- Job: the measuring barrel of a disposable 5 mL pipette. The user reads the liquid level through it.
- Datum: the mouth face. A rubber controller nose, made for plain 8.0 mm mouths, covers the first 12 mm and seals there; it pushes with up to 15 N.
- A fibre plug, 6.8 mm across when free, is pushed in from the mouth and gripped from 18.5 to 28.5 mm. Liquid must stop at least 20 mm short of it.
- At the far end a tip 30 mm long is joined for good. It is 8 mm outside and 5.95 mm inside, holds 0.366 mL, and has a 45° centring lip tapering from 7 to 5.95 mm.
- Marks: every 0.1 mL from 0.5 to 7.5 mL held, tip included; zero at 5 mL, within 2%.
- Load: 2 N sideways at the tip's outlet.
- Room: 350 mm long at most.
- Watery samples; gamma sterilised; used once.
- 20 million a year.

Equal volumes need an even bore, so the tube is extruded in clear polystyrene. A moulding core would need draft and upset the spacing.

The neighbours set 8 mm outside and 5.95 mm inside. Holding the bore to ± 0.03 mm costs 1% of the volume, half the allowance. Each 0.1 mL takes 3.6 mm. From the lower end, the lines start at 4.8 mm, zero stands at 166.7 mm and the top line at 256.6 mm. A length of 312 mm leaves 26.9 mm between the top line and the plug.

Both ends are countersunk at 90° to 7 mm: one centres the tip, the other leads in the plug. A 0.2 mm chamfer on the mouth's outer edge spares the rubber.

The lines are hot-foil beds 0.4 mm wide and 0.03 mm deep, rounded so that they do not start cracks. Under 2 N the top line sees 2 × 286.6 / 34.9 = 16 MPa, or about 23 MPa with the notch, against roughly 40 MPa at break.

CAD program (FreeCAD, mm):

```python
"""Tube. Heights run up from the tip's outlet: the tube's lower end is at 30, its mouth face at 342."""

import FreeCAD as App
import Part
from FreeCAD import Vector
from math import pi

LENGTH = 342
BARREL_D = 8  # the mouth is the standard serological pipette end, for a controller's rubber nose
BORE_D = 5.95  # extruded, and gauged in line to 0.03 either way
BORE_AREA = pi * BORE_D**2 / 4
MOUTH_CHAMFER = 0.2  # spares the rubber nose
COUNTERSINK_D = 7  # at both ends: one leads the plug in, the other centres the tip
COUNTERSINK_DEPTH = (COUNTERSINK_D - BORE_D) / 2
TIP_LENGTH = 30
TIP_HEIGHTS = [0, 6, 10, 14, 18, 22, 26, TIP_LENGTH]
TIP_BORES = [1.6, 1.7, 2.0, 3.0, 4.3, 5.3, 5.8, BORE_D]  # from the orifice up
CAPACITY = 5000  # cubic millimetres under the zero line
DIVISION = 100 / BORE_AREA
MAIN_DIVISIONS, EXTRA_DIVISIONS = 45, 25
TICK_WIDTH = 0.4
TICK_DEPTH = 0.03  # as far as the hot-foil die sinks a line
WHOLE_REACH = 2 * BARREL_D  # a full ring
HALF_REACH, TENTH_REACH = 5.2, 2.3
EXTRA_HALF_REACH, EXTRA_TENTH_REACH = 1.7, 1


def revolved(edges):
    """The solid that a closed profile in the XZ plane sweeps around the Z axis."""
    return Part.Face(Part.Wire(edges)).revolve(Vector(0, 0, 0), Vector(0, 0, 1), 360)


def tip_form(diameters):
    """The tip's outside, or its passage, as a solid: a slim cone that swells through an S-curve."""
    end, neck, *shoulder = [Vector(d / 2, 0, height) for d, height in zip(diameters, TIP_HEIGHTS)]
    nozzle = Part.LineSegment(end, neck)
    direction = (neck - end).normalize()
    swell = Part.BSplineCurve()
    swell.interpolate(Points=[neck, *shoulder], InitialTangent=direction, FinalTangent=direction)
    rest = Part.makePolygon([shoulder[-1], Vector(0, 0, TIP_LENGTH), Vector(0, 0, 0), end])
    return revolved([nozzle.toShape(), swell.toShape(), *rest.Edges])


ZERO_HEIGHT = TIP_LENGTH + (CAPACITY - tip_form(TIP_BORES).Volume) / BORE_AREA


def tick_reach(division):
    """How far across the barrel that line runs."""
    if division < 0:
        return EXTRA_TENTH_REACH if division % 5 else EXTRA_HALF_REACH
    if division % 5:
        return TENTH_REACH
    return HALF_REACH if division % 10 else WHOLE_REACH


def tick(reach):
    """The bed of one line: a flat arc in section, with no sharp root to start a crack."""
    skin = BARREL_D / 2
    low, high = Vector(skin, 0, -TICK_WIDTH / 2), Vector(skin, 0, TICK_WIDTH / 2)
    arc = Part.Arc(low, Vector(skin - TICK_DEPTH, 0, 0), high)
    rest = Part.makePolygon([high, Vector(skin + TICK_WIDTH, 0, 0), low])
    bed = revolved([arc.toShape(), *rest.Edges])
    corner = Vector(-skin - reach, -BARREL_D, -BARREL_D / 2)
    return bed.common(Part.makeBox(2 * reach, 2 * BARREL_D, BARREL_D, corner))


divisions = range(-EXTRA_DIVISIONS, MAIN_DIVISIONS + 1)
ticks = [tick(tick_reach(n)).translated(Vector(0, 0, ZERO_HEIGHT - n * DIVISION)) for n in divisions]

section = Part.makePolygon([
    Vector(COUNTERSINK_D / 2, 0, TIP_LENGTH),
    Vector(BARREL_D / 2, 0, TIP_LENGTH),
    Vector(BARREL_D / 2, 0, LENGTH - MOUTH_CHAMFER),
    Vector(BARREL_D / 2 - MOUTH_CHAMFER, 0, LENGTH),
    Vector(COUNTERSINK_D / 2, 0, LENGTH),
    Vector(BORE_D / 2, 0, LENGTH - COUNTERSINK_DEPTH),
    Vector(BORE_D / 2, 0, TIP_LENGTH + COUNTERSINK_DEPTH),
    Vector(COUNTERSINK_D / 2, 0, TIP_LENGTH),
])
tube = revolved(section.Edges).cut(ticks)

result = tube
Part.show(result)
```
